A vacuum chamber's wall is cooled by water that runs in grooves round its outside. This part closes those grooves.

The wall is 654 mm across and stands 162 high between the chamber floor and the lid flange. Measured up from the floor, its five grooves are 12 wide and centred at 25, 53, 81, 109 and 137. The joints at the wall's two ends hold the vacuum, so water must never reach them.

Water at 3 bar and 12 l/min comes in by a 12.7 mm tube at 0°, 25 up, and goes out by another at 180°, 137 up. The part is slid over the wall before the flange goes on. Outside it is plain room air. Each chamber takes one, and we build 60 chambers a year.

A band this thin would waste most of a turned ring, so I cut it from 4 mm sheet with its two holes, roll it and weld the seam once it is round the wall. 316L suits the water and the welds that close its ends on the wall.

It is 132 high and sits from 15 to 147 above the floor. That laps the outermost grooves by 4 mm, enough to land a weld on solid wall, and keeps the water 15 away from both vacuum joints.

The inside is 654.3, which leaves 0.15 a side. That is only 0.9 mm of girth, and the seam's shrinkage alone can take it up, so a ring welded beforehand may not go on. The band is slid over the wall with its seam open, strapped round it and welded there, at 90°, clear of both holes. Water will creep into whatever gap is left, so I count the pressure over the whole height: 0.3 MPa × 327 / 4 = 25 MPa of hoop stress. Even three times that at the edge of a hole is 75 MPa, which 316L bears.

The holes are 12.85 across and take the 12.7 tubes for welding.

The model, in OpenSCAD:

```openscad
// Water jacket. z = 0 is its lower end, 15 above the chamber floor.

$fn = 360;

BORE_R = 315;
WALL_T = 12;
WALL_H = 162;
JACKET_T = 4;
JACKET_Z = 15;
WALL_CHANNELS = [for (z = [25:28:137]) z];
WATER_D = 12.7;
WELD_PLAY = 0.15;
WALL_OUT = BORE_R + WALL_T;
JACKET_R = WALL_OUT + WELD_PLAY;
JACKET_H = WALL_H - 2 * JACKET_Z;

// A place whose z axis points away from the product's axis.
module radial(r, angle, z) {
    rotate([0, 0, angle])
        translate([r, 0, z])
            rotate([0, 90, 0])
                children();
}

// [angle, height above the chamber floor]
JACKET_PORTS = [
    [0, WALL_CHANNELS[0]],
    [180, WALL_CHANNELS[len(WALL_CHANNELS) - 1]]
];

module tube(inner, outer, height) {
    rotate_extrude()
        translate([inner, 0])
            square([outer - inner, height]);
}

module jacket() {
    difference() {
        tube(JACKET_R, JACKET_R + JACKET_T, JACKET_H);
        for (port = JACKET_PORTS)
            radial(JACKET_R, port[0], port[1] - JACKET_Z)
                cylinder(h = 4 * JACKET_T, r = (WATER_D + WELD_PLAY) / 2, center = true);
    }
}

jacket();
```
